A motor beside a robot's first axis drives a hollow reducer through this gear. Measure from the axis and from the face of the reducer's input, upward. That input is a ring of 112 mm with a 78 mm bore and six M5 threads on a 98 mm circle. The motor's pinion has 28 teeth of module 1.5, stands 108 mm from the axis, and its teeth reach from -1 to +20 mm. An 80 x 100 x 10 mm bearing sits from +23 to +33 mm and steadies the gear. The housing round the teeth is 184 mm wide, and a fixed cable tube of 68 mm passes through the middle. The gear carries 28 N m steadily and 70 N m at peak, at up to 960 rpm, in grease. Yearly need: 1,500.

Centre distance and pinion fix the teeth: 2 x 108 / 1.5 - 28 = 116. Their tips stand at 177 mm, 3.5 mm inside the housing. The face is 18 mm wide, so the pinion overlaps it at both ends. At peak the tooth force is 70 / 0.087 = 805 N, or 30 MPa on width times module. That is light, but at 8.8 m/s the flanks must resist wear, so the gear is 16MnCr5, hobbed and case-hardened.

A 3 mm spigot centres it in the reducer's input. Six M5 screws hold it, their heads sunk 6 mm into the face to keep them out of the way. An 85 mm shoulder locates the bearing's inner ring on an 80 mm journal. The 70 mm bore clears the cable tube by 1 mm all round and leaves 5 mm of wall under the bearing. Spigot and journal are ground after hardening.

The part in FreeCAD (millimetres):

```python
"""J1 centre gear. Its axis is z, upward, and the face of the reducer's input lies at z = 334."""

import math
import FreeCAD as App
import Part
from FreeCAD import Vector


def ring(count, circle, first=0.0):
    """Points spaced evenly on a circle of that diameter."""
    return [polar(circle / 2, first + 360 * k / count) for k in range(count)]


def polar(radius, angle, level=0.0):
    return Vector(radius * math.cos(math.radians(angle)), radius * math.sin(math.radians(angle)), level)


LEAD_IN = 0.5
PILOT_PLAY = 0.04
BEARING_GRIP = 0.01
BACKLASH = 0.05  # the reducer behind this gear divides it by 35
CLEAR = {5: 5.5}

MODULE, TEETH = 1.5, 116
GEAR_START, GEAR_END = 334, 352
J1_BEARING_BORE = 80
J1_SHOULDER = 357
J1_WHEEL_START, J1_WHEEL_END = 331, 366
J1_WHEEL_BORE = 70
J1_SUN_THREADS = ring(6, 98)
SPOT_DIAMETER, SPOT_LEVEL = 10, 346


def turned():
    """The turned blank, its corners broken."""
    pilot = (78 - PILOT_PLAY) / 2
    tip = MODULE * (TEETH + 2) / 2
    shoulder = 85 / 2
    seat = (J1_BEARING_BORE + BEARING_GRIP) / 2
    bore = J1_WHEEL_BORE / 2
    profile = [
        (pilot - LEAD_IN, J1_WHEEL_START),
        (pilot, J1_WHEEL_START + LEAD_IN),
        (pilot, GEAR_START),
        (tip - LEAD_IN, GEAR_START),
        (tip, GEAR_START + LEAD_IN),
        (tip, GEAR_END - LEAD_IN),
        (tip - LEAD_IN, GEAR_END),
        (shoulder, GEAR_END),
        (shoulder, J1_SHOULDER - LEAD_IN),
        (shoulder - LEAD_IN, J1_SHOULDER),
        (seat, J1_SHOULDER),
        (seat, J1_WHEEL_END - LEAD_IN),
        (seat - LEAD_IN, J1_WHEEL_END),
        (bore + LEAD_IN, J1_WHEEL_END),
        (bore, J1_WHEEL_END - LEAD_IN),
        (bore, J1_WHEEL_START + LEAD_IN),
        (bore + LEAD_IN, J1_WHEEL_START),
    ]
    points = [Vector(r, 0, z) for r, z in profile]
    face = Part.Face(Part.makePolygon(points + points[:1]))
    blank = face.revolve(Vector(0, 0, 0), Vector(0, 0, 1), 360)
    # The seam lies in a gap between two teeth
    return blank.rotated(Vector(0, 0, 0), Vector(0, 0, 1), 17)


def tooth_flank(module, teeth, backlash):
    """(radius, half angle of the tooth) at three points of an involute of 20 degrees, from root to tip."""
    pressure, pitch = math.radians(20), module * teeth / 2
    base, root, top = pitch * math.cos(pressure), pitch - module * 1.25, pitch + module
    involute = lambda r: math.tan(math.acos(base / r)) - math.acos(base / r)
    half = (module * math.pi / 2 - backlash) / 2 / pitch + involute(pitch)
    return [(r, half - involute(r)) for r in (root, (root + top) / 2, top)]


def toothed(level, height):
    """A prism with the outline of the spur gear; a tooth stands on x."""
    root, middle, top = tooth_flank(MODULE, TEETH, BACKLASH)
    points = [root, middle, (top[0] + 0.05, top[1])]
    step = 360 / TEETH
    edges = []
    for k in range(TEETH):
        rising, falling = [
            [polar(r, k * step + sign * math.degrees(half), level) for r, half in points]
            for sign in (-1, 1)
        ]
        following = polar(root[0], (k + 1) * step - math.degrees(root[1]), level)
        edges += [
            Part.Arc(*rising).toShape(),
            Part.LineSegment(rising[-1], falling[-1]).toShape(),
            Part.Arc(*falling[::-1]).toShape(),
            Part.LineSegment(falling[0], following).toShape(),
        ]
    return Part.Face(Part.Wire(edges)).extrude(Vector(0, 0, height))


gear = turned()

for p in J1_SUN_THREADS:
    spot = Part.makeCylinder(SPOT_DIAMETER / 2, GEAR_END - SPOT_LEVEL, Vector(p.x, p.y, SPOT_LEVEL))
    hole = Part.makeCylinder(CLEAR[5] / 2, GEAR_END - GEAR_START + 1, Vector(p.x, p.y, GEAR_START - 1))
    gear = gear.cut(spot).cut(hole)

# The hubs lie well inside the root circle, so the prism only trims the teeth
gear = gear.common(toothed(J1_WHEEL_START - 1, J1_WHEEL_END - J1_WHEEL_START + 2))

result = gear
Part.show(result)
```
